- An open tray for a bottle and a towel, 3 kg together, in the top of a gym robot's wedge-shaped base. Drinks will spill in it.
- It also closes the hatch over the electronics, so it must lift out.
- Datum: wheel axis for y (negative toward the tail), floor for heights, in mm.
- Surrounding cover, 3 mm thick: back slope 57.5 degrees, front slope 30.5 degrees, joined by a 100 mm radius with its crest at 302. The tray should lie flush with it. The cover's opening leaves a gap of 0.3 mm round the tray, and has a rebate 1.8 mm deep at its shoulders for a lip.
- Frames stand at x ±227. From each a round peg, 23.7 mm across, reaches in to x ±196.5 at y −91, height 269; pegs and their screws go in from inside the tray.
- Below: battery top at 192 from y −75 forward.
- Made 500 times a year.

A spill must stay in the tray, so floor and walls are one moulding, in PC-ABS with 4 mm walls. The only holes are the two for the pegs, high in the end walls.

Inside it is 392 mm wide, enough for a bottle beside a folded towel. The floor is level at 205 mm, which leaves 9 mm between its underside and the battery. The front wall is upright and about 83 mm high. The back wall stands square to the back slope, in line with the way the tray is pulled out. Large radii, 24 to 42 mm, make it easy to wipe.

Each peg sits in a 24 mm hole and carries at most 30 N, when everything lies at one end. The holes lie across the mould's opening direction, so I drill them afterwards and save two slides.

The rim follows the cover's curve. Over about 60 mm at each end it steps out 3 mm over the cover's shoulder as a 1.5 mm lip, which hides the seam there and keeps the tray from turning on its pegs.

CAD program (CadQuery, mm):

```python
"""Pocket, drawn in the back slope's coordinates: x across, y up the slope, z square out of it.

The origin lies on the cover's face, at y -197.6 and height 196 from the brief's datum.
"""

import math
import cadquery as cq

WIDTH = 515
SKIRT_Z = 40
PEAK = (-104, 343)  # where the two slopes would meet
FRONT_SLOPE = 34.5
BACK_SLOPE = 57.5
PEAK_R = 100
TAIL_R = 48
SLOPE_Z = 196  # height of the program's origin, on the back slope
COVER_DRAFT = 2
POCKET_W = 392
POCKET_WALL = 4
POCKET_FRONT = -25
POCKET_FLOOR = 205
POCKET_LIP = 54
POCKET_EAR = (3, 1.5, 128, -66)  # its rim steps out over the cover's shoulders: width, thickness, from y, down to z
POCKET_HOLE = (-91, 269)
POCKET_HOLE_D = 24


def tan(degrees):
    return math.tan(math.radians(degrees))


SLOPE = cq.Location((0, PEAK[0] - (PEAK[1] - SLOPE_Z) / tan(BACK_SLOPE), SLOPE_Z), (1, 0, 0), BACK_SLOPE)
ON_SLOPE = SLOPE.inverse


def prism(corners, inset=0):
    """A prism across the full width through corners (y, z), counter-clockwise, drawn in by inset all round."""
    corners = [cq.Vector(y, z, 0) for y, z in corners]
    points = []
    for k, corner in enumerate(corners):
        a = (corner - corners[k - 1]).normalized()
        b = (corners[(k + 1) % len(corners)] - corner).normalized()
        point = corner + (b - a) * (inset / a.cross(b).z)
        points.append((point.x, point.y))
    return cq.Workplane("YZ", origin=(-WIDTH, 0, 0)).polyline(points).close().extrude(2 * WIDTH)


def slope_yz(y, z):
    """A point of the side view in the back slope's coordinates."""
    point = (ON_SLOPE * cq.Location((0, y, z))).toTuple()[0]
    return point[1], point[2]


TAIL = (PEAK[0] - (PEAK[1] - SKIRT_Z) / tan(BACK_SLOPE), SKIRT_Z)
TAIL_Y = slope_yz(*TAIL)[0] + TAIL_R / tan(BACK_SLOPE / 2)  # the flat of the slope, from here
PEAK_Y = slope_yz(*PEAK)[0] - PEAK_R * tan((FRONT_SLOPE + BACK_SLOPE) / 2)  # to here


def cover_profile(sunk):
    # The cover's front has 2 degrees of draft from square to the back slope, so it falls at 30.5 degrees, not at FRONT_SLOPE
    low, high = TAIL_Y - TAIL_R * tan(45 - COVER_DRAFT / 2), PEAK_Y + PEAK_R * tan(45 - COVER_DRAFT / 2)
    lean = 260 * tan(COVER_DRAFT)
    return (
        prism([(low - lean, -260), (high + lean, -260), (high, 0), (low, 0)], sunk)
        .edges("|X").edges(">Z").edges(">Y").fillet(PEAK_R - sunk)
        .edges("|X").edges(">Z").edges("<Y").fillet(TAIL_R - sunk)
    )


def pocket_room(grown):
    """The inside of the pocket: an upright front wall, a level floor, a back wall square to the slope."""
    floor = slope_yz(POCKET_FRONT, POCKET_FLOOR)
    back = (POCKET_LIP + 1, floor[1] + (floor[0] - POCKET_LIP - 1) * tan(BACK_SLOPE))
    top = slope_yz(POCKET_FRONT, 480)
    half = POCKET_W / 2 + grown
    ends = (
        cq.Workplane("XZ", origin=(0, 500, 0))
        .polyline([(-half + 4, -200), (half - 4, -200), (half + 4, 200), (-half - 4, 200)])
        .close()
        .extrude(1000)
    )
    return (
        prism([back, floor, top, (POCKET_LIP - 3, top[1])], -grown)
        .edges("|X").edges(">>Z[1]").fillet(28 + grown)
        .edges("|X").edges("<Z").fillet(42 + grown)
        .intersect(ends)
        .faces("<X or >X").edges("not >Z").fillet(24 + grown)
    )


def pocket_ears():
    """The room over the cover's shoulders that the pocket's rim steps out into."""
    width, thickness, start, foot = POCKET_EAR
    shoulders = (
        cq.Workplane("XY")
        .box(2 * WIDTH, 300 - start, 10 - foot, centered=(True, False, False))
        .translate((0, start, foot))
    )
    return pocket_room(POCKET_WALL + width).intersect(shoulders).cut(cover_profile(thickness))


holes = (
    cq.Workplane("YZ", origin=(-WIDTH, 0, 0))
    .pushPoints([slope_yz(*POCKET_HOLE)])
    .circle(POCKET_HOLE_D / 2)
    .extrude(2 * WIDTH)
)

pocket = (
    pocket_room(POCKET_WALL)
    .union(pocket_ears())
    .intersect(cover_profile(0))
    .cut(pocket_room(0))
    .cut(holes)
)

result = pocket
```
